In a running robot's left thigh, a drive at the hip works the knee through this crank and a rod. Measure from the drive's output face, inward along its axis. The output has six M6 threads and three 5 mm dowels on a 54 mm circle, one dowel opposite the crank's arm. The rod is 10 mm thick, centred 15.5 mm in, with a 23 mm eye on a 10 mm pin at 36 mm radius. It swings from 26 to 156 degrees from the arm, always to the same side: counterclockwise, seen from the drive. From 22.5 to 35 mm in, the thigh offers a fixed 25 mm raceway for a 32 × 12 mm needle cup; its web closes the space at 35 mm. Six M6 screw heads, 10 mm wide, stand on that web on a 54 mm circle round the same axis and reach out to 29 mm, so the hub must turn inside them and the far cheek must stay short of them. Wires run along the axis. Peak torque is 150 N m, which puts 10.2 kN in the rod when the leg is straight. We build 600 a year.

The rod's 10.2 kN acts 32 mm from the middle of the drive's bearing. Overhung, that is over 320 N m of tilt. So the crank is a fork, borne on both sides: a 41 mm hub on the far side holds the needle cup, which takes about 72% of the force, 7.4 kN.

It is milled from 7075. The slot is 11 mm wide, which leaves the rod 0.5 mm on each side, and is closed only on the side that the rod never sweeps. The cheek at the drive is 10 mm thick: 3.8 mm under the screw heads, 6 mm for the heads and 0.2 mm to spare before the slot. The screws go in through matching holes in the far cheek. That cheek is 5.5 mm thick, and half the rod's force on a 10 mm pin presses it with 93 MPa. A 29 mm bore leaves room for the raceway and the wires.

CAD program (CadQuery, mm):

```python
"""Left knee crank. In the finished solid z = 0 is the rod's middle plane, 15.5 mm in from the drive's output face; +Z points inward and +X along the arm."""

import cadquery as cq

CLEAR = {2: 2.2, 2.5: 2.7, 3: 3.4, 4: 4.5, 5: 5.5, 6: 6.6}  # ISO 273
HEAD = {2: 3.8, 2.5: 4.5, 3: 5.5, 4: 7, 5: 8.5, 6: 10}  # ISO 4762
COUNTERBORE = {d: head + 0.5 for d, head in HEAD.items()}
DOWEL_FIT = 0.02  # a locating dowel is tight in one piece and free in the other; a rod's pin is tight in both cheeks
CUP_SEAT = {12: 11.97, 14: 13.97, 32: 31.96}  # ISO 286 R6: in light alloy a drawn needle cup takes its hold and its running size from this bore

BEARING_BORE = 70  # the drive's crossed rollers
OUTPUT = (6, 54, 5)  # thread, circle, dowel
KNEE_ARM = 36
ROD_PIN = 10
FORK = 5.5  # half the gap that the knee rod runs in
FORK_FLOOR = 12.5
CRANK_TOP, CRANK_CHEEK = 15.5, 11
KNEE_CRANK_GRIP = 3.8
KNEE_JOURNAL = (20, 25, 32, 12)  # the crank's far bearing: stub of the inner thigh, raceway, outside, width
KNEE_HUB = (41, 18.5)


def make_knee_crank():
    """Forked round the rod, and borne on both sides: by the drive, and by a needle bearing on the inner thigh's stub."""
    a, (hub, end), (_, _, seat, width) = KNEE_ARM, KNEE_HUB, KNEE_JOURNAL
    thread, circle, dowel = OUTPUT
    thick = CRANK_TOP + CRANK_CHEEK
    output_face = cq.Workplane("XY", origin=(0, 0, -CRANK_TOP))
    inner_face = cq.Workplane("XY", origin=(0, 0, CRANK_CHEEK))

    arm = (
        cq.Sketch()
        .polygon([(21, -27.9), (a + 11, -8), (a + 11, 8), (21, 27.9), (21, -27.9)])
        .vertices(">X")
        .fillet(10)
    )
    fork = cq.Workplane("XY").box(120, 60 + FORK_FLOOR, 2 * FORK).translate((0, (FORK_FLOOR - 60) / 2, 0))

    r_cup, lead = CUP_SEAT[seat] / 2, 0.5
    bearing_bore = (
        cq.Workplane("XZ")
        .polyline([
            (0, -CRANK_TOP),
            ((seat - 3) / 2, -CRANK_TOP),
            ((seat - 3) / 2, end - width),
            (r_cup, end - width),
            (r_cup, end - lead),
            (r_cup + lead, end),
            (0, end),
        ])
        .close()
        .revolve(360, (0, 0, 0), (0, 1, 0))
    )

    return (
        output_face.circle(BEARING_BORE / 2).extrude(thick)
        .union(cq.Workplane("XY", origin=(0, 0, -CRANK_TOP)).placeSketch(arm).extrude(thick))
        .union(cq.Workplane("XY", origin=(0, 0, CRANK_CHEEK)).circle(hub / 2).extrude(end - CRANK_CHEEK))
        .cut(fork)
        .copyWorkplane(inner_face)
        .pushPoints([(a, 0)])
        .hole(ROD_PIN - DOWEL_FIT)
        .copyWorkplane(inner_face)
        .polarArray(circle / 2, 30, 360, 6)
        .cboreHole(CLEAR[thread], COUNTERBORE[thread], thick - KNEE_CRANK_GRIP)
        .copyWorkplane(inner_face)
        .polarArray(circle / 2, 60, 360, 3)
        .hole(dowel + DOWEL_FIT)
        .cut(bearing_bore)
    )


result = make_knee_crank()
```
